The column of our coil vehicle ends in a head that holds the upper bearing of a swing pillar. Design its right side wall; the left one has an opening and is drawn separately.

Origin: the pillar's axis, at the top of the column's deck. The wall stands with its outer face 280 mm from the axis: at the rear on the deck, and for the rest of its length on the top edge of the 25 mm side plate that borders the deck, level with the deck's top. It must meet the head's top plate, whose underside is 245 mm up and whose edge lies 415 mm out. Front and rear walls stand 575 mm apart. The bearing pushes forward with up to 105 kN at 234 mm above the deck, and the swing drive adds 15 kN m of torque; both side walls share this. When the arm stands crosswise the push goes sideways, and the front and rear walls take it. Dirt should not collect on it, and it is in plain sight. 12 a year.

The wall has to widen from 280 to 415 mm under the top plate. One plate, rolled through a quarter circle, does this without a seam at the corner and leaves no ledge for dirt.

It is S235, 12 mm thick and 575 mm long. The hollow has a radius of 115 mm on its visible face. Below it, 118 mm of wall stand upright on the deck and its side plate; above it, a 20 mm flat lip lies against the top plate for welding.

The stresses are low. Half of 105 kN in shear is 52,500 / (575 × 12) = 8 MPa, and the swing's torque adds about 4. Half of the bending, 12.3 kN m on a wall 575 mm deep, gives 19 MPa. Mild steel therefore suffices, and it rolls easily.

The blank is laser-cut to a plain rectangle, rolled and welded in.

The model, in CadQuery:

```python
"""Head cove.

x: out from the pillar's axis, y: up from the deck's top, z: to the rear from the front wall's inner face, 165 ahead of the axis.
"""

import cadquery as cq

COLUMN_TOP = 2060
HEAD_BACK, HEAD_FRONT, HEAD_WIDE, NECK_WIDE = -430, 185, 830, 560
HEAD_TOP, HEAD_TOP_T, HEAD_END_T, COVE_R, COVE_T = 2345, 40, 20, 115, 12
HEAD_UNDER = HEAD_TOP - HEAD_TOP_T

HEAD_HIGH = HEAD_UNDER - COLUMN_TOP
HEAD_LONG = HEAD_FRONT - HEAD_BACK
thick = COVE_T
radius = COVE_R
wide = HEAD_LONG - 2 * HEAD_END_T

neck = NECK_WIDE / 2
under = HEAD_HIGH - thick

result = (
    cq.Workplane("XY")
    .moveTo(neck, 0)
    .lineTo(neck, under - radius)
    .tangentArcPoint((neck + radius, under), relative=False)
    .lineTo(HEAD_WIDE / 2, under)
    .lineTo(HEAD_WIDE / 2, HEAD_HIGH)
    .lineTo(neck + radius, HEAD_HIGH)
    .tangentArcPoint((neck - thick, under - radius), relative=False)
    .lineTo(neck - thick, 0)
    .close()
    .extrude(wide)
)
```
